The upper arm of a desktop robot is a pair of plates, 50 mm apart inside. This one is not driven; it turns freely at the shoulder and supports one end of the elbow shaft.
- Datum: shoulder axis, x toward the elbow, y forward.
- At x = 0: a bearing 20 x 27 x 4 mm, fitted from the inner face.
- At x = 218: a flanged bearing 8 x 16 x 5 mm, flange 1.1 thick, from the inner face.
- M3 pillars, 5 mm across flats, join the two plates. Rods moving between the plates sweep the band from y = -15 to -63. Their eyes, 19 mm across, reach farther: to y = -10 near x = 55, and to y = -67.5 at x = 0.
- A 7 mm cable runs along the outer face near the rear edge and has to be tied on.
- Worst load: 620 N at the elbow, along the arm, when the drive stalls.
- The arm should be light. 300 a year.

What matters is two parallel bearing seats 218 mm apart, so the laser cuts the outline and both seats are bored in one set-up. The plate is 6061-T6, 4.76 mm thick, which holds the 4 mm bearing and the 3.9 mm body of the flanged one without either standing out.

The pillars must miss the rods. I put three near the front edge, at y = -7 to -11.5, and three at y = -69.5. The plate therefore lies mostly behind the line of its two bearings.

Two windows of 50 x 38 mm take out 49 g and leave strips 15 mm wide in front and behind; the rear one narrows to 7 mm at its elbow end, between the window's corner and the step in the outline. Cable ties go through the windows and round the rear strip.

Because the load runs along y = 0, the front strip takes more than all of it: 620 x 66.5 / 53 = 778 N. Beside a pillar hole that falls on 13.5 x 4.76 mm, or 12 MPa. The rear strip takes the difference, 158 N the other way, and its 7 mm neck is the weaker spot: the force runs 7.75 mm off the neck's middle, and 158 x 7.75 / 39 mm³ is 31 MPa in bending. The alloy yields at about 276 MPa, so both hold. The rest is stiffness.

The part in CadQuery (millimetres):

```python
"""Upper arm plate, not driven. Turns on a bearing at the shoulder; z = 0 is the outer face."""

from math import acos, atan2, cos, degrees, hypot, radians, sin
import cadquery as cq


def polar(radius, angle, centre=(0, 0)):
    return (centre[0] + radius * cos(radians(angle)), centre[1] + radius * sin(radians(angle)))


MID = 4.76
CLEARANCE = {2.5: 2.9, 3: 3.4, 4: 4.5, 5: 5.5}
LEAD_IN = 0.3
RING_FIT = 0.01  # a ball bearing's seat, N7
F688, B6704 = (8, 16, 5, 10.6, 18, 1.1), (20, 27, 4, 22.4, 0, 0)
MAIN_SEAT, SHOULDER_SEAT = (bearing[1] - RING_FIT for bearing in (F688, B6704))
UPPER_L = 218
UPPER_FRONT, UPPER_BACK, UPPER_NECK = -6, -74, -58.5
UPPER_PILLARS = [(58, -7), (110, -11.5), (164, -11.5), (164, -69.5), (97, -69.5), (30, -69.5)]
WINDOW_X, WINDOW_Y, WINDOW_L, WINDOW_W = (72, 148), -40, 50, 38


def belt(*wheels):
    """The outline that runs anticlockwise round circles (x, y, r): r < 0 is a hollow curve, r = 0 a corner."""
    runs = []
    for (ax, ay, ar), (bx, by, br) in zip(wheels, wheels[1:] + wheels[:1]):
        normal = degrees(atan2(by - ay, bx - ax) - acos((ar - br) / hypot(bx - ax, by - ay)))
        runs.append((polar(ar, normal, (ax, ay)), polar(br, normal, (bx, by))))
    outline = cq.Workplane("XY").moveTo(*runs[0][0])
    for (_, end), (onward, _) in zip(runs, runs[1:] + runs[:1]):
        outline = outline.lineTo(*end)
        if end != onward:
            outline = outline.tangentArcPoint(onward, relative=False)
    return outline.close()


def seat(body, diameter, points):
    """A reamed or bored seat with its lead-in."""
    return (
        body.faces(">Z")
        .workplane(origin=(0, 0, 0))
        .pushPoints(points)
        .cskHole(diameter, diameter + 2 * LEAD_IN, 90)
    )


def upper_outline():
    return belt((0, 0, 32), (23, UPPER_BACK + 8, 8), (171, UPPER_BACK + 7, 7), (182, UPPER_NECK - 4, -4), (212, UPPER_NECK, 0),
                (215.5, -3, 29.5), (150, UPPER_FRONT + 52, -52), (66, UPPER_FRONT, 0))


windows = (
    cq.Workplane("XY")
    .pushPoints([(x, WINDOW_Y) for x in WINDOW_X])
    .rect(WINDOW_L, WINDOW_W)
    .extrude(MID)
    .edges("|Z")
    .fillet(4)
)

plate = upper_outline().extrude(MID).cut(windows)
plate = seat(plate, SHOULDER_SEAT, [(0, 0)])
plate = seat(plate, MAIN_SEAT, [(UPPER_L, 0)])
plate = (
    plate.faces(">Z")
    .workplane(origin=(0, 0, 0))
    .pushPoints(UPPER_PILLARS)
    .hole(CLEARANCE[3])
)

result = plate
```
